A hand prosthesis has a welded skeleton, made to a cast of the palm. This member crosses the back of the hand and carries the fingers. Coordinates in mm: x to the elbow, y to the thumb, z out of the back.

- Four finger pivots stand on it. They are saddles, welded on, and the M3 screw that holds each finger goes through its saddle into this member. The saddles' faces centre on (-6.0, 43.9, 70.5), (-2.5, 14.4, 76.7), (-0.3, -14.3, 78.7) and (1.0, -43.8, 76.6). All four axes pass through (-54, -18, -121).
- The hand begins 7 mm under each face.
- One end meets a plate's edge at (60, -50, 68). The other carries two strap eyes, at (42.2, 41.0, 72.3) and (64.5, 21.6, 77.1).
- Struts support it from the elbow side at y = 3.5 and y = -23.5.
- Two cross rods, welded to the same plate, hold the thumb side. They meet this member at (26, 48.3, 70.4) and (64.5, 21.6, 77.1).
- Each pivot pushes 95 N toward the elbow.
- It lies close to sweaty skin.
- Two a year.

One continuous member has to pass square under four fanned axes, then run back along both sides of the hand. A rod bent to the cast does that in one piece, with no joint at the loaded corners. Stainless 304 welds well and stands sweat.

The rod is 5 mm thick. Its axis runs 3.7 mm under each pivot face, so its underside is 6.2 mm down and stays off the hand. Bends have a 7.5 mm centreline radius, 1.5 diameters.

The worst run is from the strut at y = 3.5 to the thumb-side corner near y = 56. Taken as a simple beam with two loads of 95 N, it sees about 1.2 N m under the outer pivot. The M3 hole leaves a section modulus of about 8.3 mm³ there, so the stress is about 145 MPa. Welded 304 yields near 215.

The four holes go right through the rod along the pivot axes. They are drilled and tapped after welding, so that distortion doesn't move them.

CAD program (OpenSCAD, mm):

```openscad
// Back rod. Tapped for each upper pivot after welding, through the saddle that bridges the hole.

$fn = 96;

END_PLAY = 0.1;
// the four splay axes fan out from one centre
RING_PIVOT = [1.3, -14.2, 84.5];
ARCH_R = 213;
ARCH_YAW = 3.5;
ARCH_PITCH = 15;
ROLLS = [16.4, 8, 0, -8.2];  // index, middle, ring, little
LUG_T = 6;
ROD_D = 5;
ROD_BEND = 7.5;
SADDLE_AXIS = 3.7;
// the cross rods are level, and fall away toward the thumb
BACK_Z = 80;
BACK_CREST_Y = 10;
BACK_SLOPE = 0.25;
SIDE_Y = -50;
SIDE_Z = 68;
STRAP_PIN = [60, 38.5];
STRAP_HEADING = -41;
STRAP_W = 25;
STRAP_LUG_L = 10;
STRAP_LUG_T = 4;
WRIST_LUG_X = 60;
TAP_DRILL_D = 3;

function unit(v) = v / norm(v);

function on_back(p) = [p.x, p.y, BACK_Z - BACK_SLOPE * max(0, p.y - BACK_CREST_Y)];

// A point at a height above the centre of the arch, in the frame of a splay axis.
function on_arch(roll, y, height) =
    let (
        across = y * cos(roll) - height * sin(roll),
        up = y * sin(roll) + height * cos(roll) - ARCH_R,
        along = -up * sin(ARCH_PITCH),
        yaw = 180 + ARCH_YAW
    )
    RING_PIVOT + [
        along * cos(yaw) - across * sin(yaw),
        along * sin(yaw) + across * cos(yaw),
        up * cos(ARCH_PITCH)
    ];

// A rod that passes square under each splay axis, from the thumb side over.
function arch_corners(depth, overhang) = [
    on_arch(ROLLS[0], -overhang[0], ARCH_R - depth),
    for (i = [0 : len(ROLLS) - 2])
        let (a = ROLLS[i], b = ROLLS[i + 1])
            on_arch((a + b) / 2, 0, (ARCH_R - depth) / cos((a - b) / 2)),
    on_arch(ROLLS[len(ROLLS) - 1], overhang[1], ARCH_R - depth)
];

STRAP_AXIS = unit(on_back(STRAP_PIN + [cos(STRAP_HEADING), sin(STRAP_HEADING)]) - on_back(STRAP_PIN));
BACK_NORMAL = unit([0, BACK_SLOPE, 1]);
STRAP_OUT = cross(BACK_NORMAL, STRAP_AXIS);  // away from the frame

function on_strap(z) = on_back(STRAP_PIN) - STRAP_LUG_L * STRAP_OUT + z * STRAP_AXIS;

BACK_LUG_Z = STRAP_W / 2 + 0.5 + STRAP_LUG_T / 2;
BACK_ARCH = arch_corners(LUG_T + END_PLAY / 2 + SADDLE_AXIS, [13.5, 12.5]);
THUMB_KNEE = on_strap(-BACK_LUG_Z - 5.5);
BACK_ROD = [
    on_strap(BACK_LUG_Z + 3),
    THUMB_KNEE,
    on_back([14, 52]),
    each BACK_ARCH,
    [16, SIDE_Y, SIDE_Z],
    [WRIST_LUG_X, SIDE_Y, SIDE_Z]
];

// The [point, direction] pairs around a corner, from leg a to leg b.
function bend(corner, a, b, radius) =
    let (
        angle = acos(a * b),
        inward = unit(b - a * (a * b)),
        centre = corner - a * radius * tan(angle / 2) + inward * radius,
        steps = ceil($fn * angle / 360)
    )
    [
        for (i = [0 : steps])
            let (s = angle * i / steps)
                [centre + radius * (a * sin(s) - inward * cos(s)), a * cos(s) + inward * sin(s)]
    ];

// Turns a side vector along with the rod, from direction a to b, without twist.
function carry(side, a, b) = side - (a + b) * (side * b) / (1 + a * b);

// A rod through corner points, with its first end at the origin.
module bent_rod(points, diameter = ROD_D, radius = ROD_BEND) {
    last = len(points) - 1;
    legs = [for (i = [0 : last - 1]) unit(points[i + 1] - points[i])];
    path = [
        [[0, 0, 0], legs[0]],
        for (i = [1 : last - 1]) each bend(points[i] - points[0], legs[i - 1], legs[i], radius),
        [points[last] - points[0], legs[last - 1]]
    ];
    count = len(path);
    sides = [
        for (
            i = 0, side = unit(cross(legs[0], [0, 0, 1]));
            i < count;
            side = i + 1 < count ? carry(side, path[i][1], path[i + 1][1]) : side, i = i + 1
        ) side
    ];

    polyhedron(
        points = [
            for (i = [0 : count - 1], j = [0 : $fn - 1])
                let (q = 360 * j / $fn)
                    path[i][0] + diameter / 2 * (cos(q) * sides[i] + sin(q) * cross(path[i][1], sides[i]))
        ],
        faces = [
            [for (j = [0 : $fn - 1]) j],
            for (i = [0 : count - 2], j = [0 : $fn - 1])
                let (k = (j + 1) % $fn)
                    [i * $fn + j, (i + 1) * $fn + j, (i + 1) * $fn + k, i * $fn + k],
            [for (j = [$fn - 1 : -1 : 0]) (count - 1) * $fn + j]
        ],
        convexity = 6
    );
}

// Seen from the start of the back rod.
module at_saddle_face(roll) {
    translate(RING_PIVOT - BACK_ROD[0])
        rotate([0, -ARCH_PITCH, 180 + ARCH_YAW])
            translate([0, 0, -ARCH_R])
                rotate([roll, 0, 0])
                    translate([0, 0, ARCH_R - LUG_T - END_PLAY / 2])
                        children();
}

difference() {
    bent_rod(BACK_ROD);
    for (roll = ROLLS)
        at_saddle_face(roll)
            translate([0, 0, -2 * SADDLE_AXIS])
                cylinder(d = TAP_DRILL_D, h = 2 * SADDLE_AXIS);
}
```
